Design the cover that closes the rear of a router's bed against dust and hands. Heights are from the floor, widths from the bed's middle.

- Lies on the rear faces of two legs, with M5 threads at ±625, heights 160 and 460.
- Must cover the ends of the side panelling: ±741.5 from 117 to 197 high, narrowing to ±712 from 207 to 502, then to ±701.5 from 513 to its top at 537.
- The bed's top is at 705. Rail guards lie on it from ±632 outward, and the top edge must close the gap between them. The table's end wall stands across the bed 70 mm ahead of the legs' rear faces, from 685 to 805 high.
- A 63 mm vacuum pipe comes through at the middle, height 390, and a hose is pushed on from outside.
- A vacuum gauge with a 63 mm body sits 220 off the middle, height 500, on three ST4.2 tapping screws on a 76 mm circle.
- No load but a knee or a broom. 200 a year.

Nothing loads this cover, so 1.5 mm DC01 will do if its long top edge is stiffened. The upper screws sit at 460 mm, which leaves almost 250 mm of sheet free above them. I fold the top forward by 63 mm over the bed. The flange stiffens the edge and closes most of the gap, and at ±631 mm it slips between the rail guards with 1 mm each side. It reaches 62 mm past the legs' rear faces, so it ends 8 mm short of the table's end wall. That slot is too narrow for a hand, but dust falls through it, so as drawn the gap isn't closed. A foam strip 12 mm thick must be glued along the end wall at the flange's height, 707 mm; the flange squeezes it by a third, to 8 mm, as the cover goes on.

The outline is laser-cut to follow the panelling, wide at the plinth and narrower above, so the panels' raw ends disappear behind it. Above 502 mm it keeps its ±712, and stands up to 10.5 mm past them. One fold is all the bending there is.

The pipe gets an 83 mm hole, 10 mm of room all round, because the welded pipe won't sit exactly on centre. The gauge has a 64 mm hole and three 3.3 mm pilots for its tapping screws. Four 5.5 mm holes take the M5 screws. Open edges are broken by 0.3 mm before powder coating.

The part in OpenSCAD (millimetres):

```openscad
// Rear cover.

$fn = 96;

CLEAR_5 = 5.5;
TAPPING_PILOT = 3.3;  // for an ST4.2 screw

SHEET = 1.5;
EDGE_BREAK = 0.3;  // on the open cut edges of pieces that are too large to tumble
BED_Y = 2015;
BED_TOP = 705;
TUBE = 100;
TIE_Z = 300;
GUARD_X = 632;
MANIFOLD = 80;
MAIN_D = 63;
MANIFOLD_Z = TIE_Z + TUBE / 2 + MANIFOLD / 2;
PANEL_X = 712;
PLINTH_X = 741.5;
PLINTH_Z = [117, 197];
GAUGE_AT = [220, 500];
GAUGE_HOLES = [for (a = [90, 210, 330]) 76 / 2 * [cos(a), sin(a)]];
REAR_X = 625;
REAR_Z = [160, 460];

FOLD_X = GUARD_X - 1;          // half the width of the folded top
FOLD_Y = BED_Y - 62;           // free edge of the top flange
FOLD_Z = BED_TOP + 3;          // upper face of the top flange
BEND_R = 2 * SHEET;            // outside radius of the bend
BEND_Y = BED_Y + SHEET - BEND_R;
BEND_Z = FOLD_Z - BEND_R;
eps = 0.01;

// A whole outline from its right half
function symmetric(points) = concat(
    points,
    [for (i = [len(points) - 1 : -1 : 0]) [-points[i][0], points[i][1]]]
);

// Upright sheet with a convex outline (x, z) and broken edges
module plate(points) {
    translate([0, BED_Y + SHEET, 0])
        rotate([90, 0, 0])
            hull() {
                translate([0, 0, EDGE_BREAK])
                    linear_extrude(SHEET - 2 * EDGE_BREAK)
                        polygon(points);
                linear_extrude(SHEET)
                    offset(delta = -EDGE_BREAK)
                        polygon(points);
            }
}

// Section across the folded sheet, at its distance from the bend axis
module strip_core() {
    translate([BEND_R - SHEET / 2, 0])
        square([SHEET - 2 * EDGE_BREAK, 2 * FOLD_X], center = true);
}

module strip() {
    hull() {
        strip_core();
        translate([BEND_R - SHEET / 2, 0])
            square([SHEET, 2 * (FOLD_X - EDGE_BREAK)], center = true);
    }
}

module folded_top() {
    flange = BEND_Y - FOLD_Y;

    translate([0, BEND_Y, BEND_Z])
        rotate([90, 0, 90]) {
            // upright part, down into the panel
            rotate([90, 0, 0])
                linear_extrude(BEND_Z - PLINTH_Z[1])
                    strip();

            // bend
            rotate_extrude(angle = 90)
                strip();

            // flange with its free edge broken
            rotate([0, 0, 90])
                rotate([-90, 0, 0])
                    hull() {
                        linear_extrude(flange - EDGE_BREAK)
                            strip();
                        linear_extrude(flange)
                            strip_core();
                    }
        }
}

// Hole through the upright sheet at (x, z)
module drill(spot, diameter) {
    translate([spot[0], BED_Y - eps, spot[1]])
        rotate([-90, 0, 0])
            cylinder(d = diameter, h = SHEET + 2 * eps);
}

// The same with both rims broken
module drill_broken(spot, diameter) {
    r = diameter / 2;
    rim = EDGE_BREAK + eps;

    translate([spot[0], BED_Y, spot[1]])
        rotate([-90, 0, 0])
            rotate_extrude()
                polygon([
                    [0, -eps],
                    [r + rim, -eps],
                    [r, EDGE_BREAK],
                    [r, SHEET - EDGE_BREAK],
                    [r + rim, SHEET + eps],
                    [0, SHEET + eps]
                ]);
}

difference() {
    union() {
        folded_top();

        // panel
        plate(symmetric([
            [PANEL_X, PLINTH_Z[1]],
            [PANEL_X, BED_TOP - 6]
        ]));

        // plinth, its slopes running on into the panel
        plate(symmetric([
            [PLINTH_X, PLINTH_Z[0]],
            [PLINTH_X, PLINTH_Z[1]],
            [2 * PANEL_X - PLINTH_X, PLINTH_Z[1] + 20]
        ]));
    }

    drill_broken([0, MANIFOLD_Z], MAIN_D + 20);

    for (x = [-REAR_X, REAR_X], z = REAR_Z)
        drill([x, z], CLEAR_5);

    drill(GAUGE_AT, 64);
    for (spot = GAUGE_HOLES)
        drill(GAUGE_AT + spot, TAPPING_PILOT);
}
```
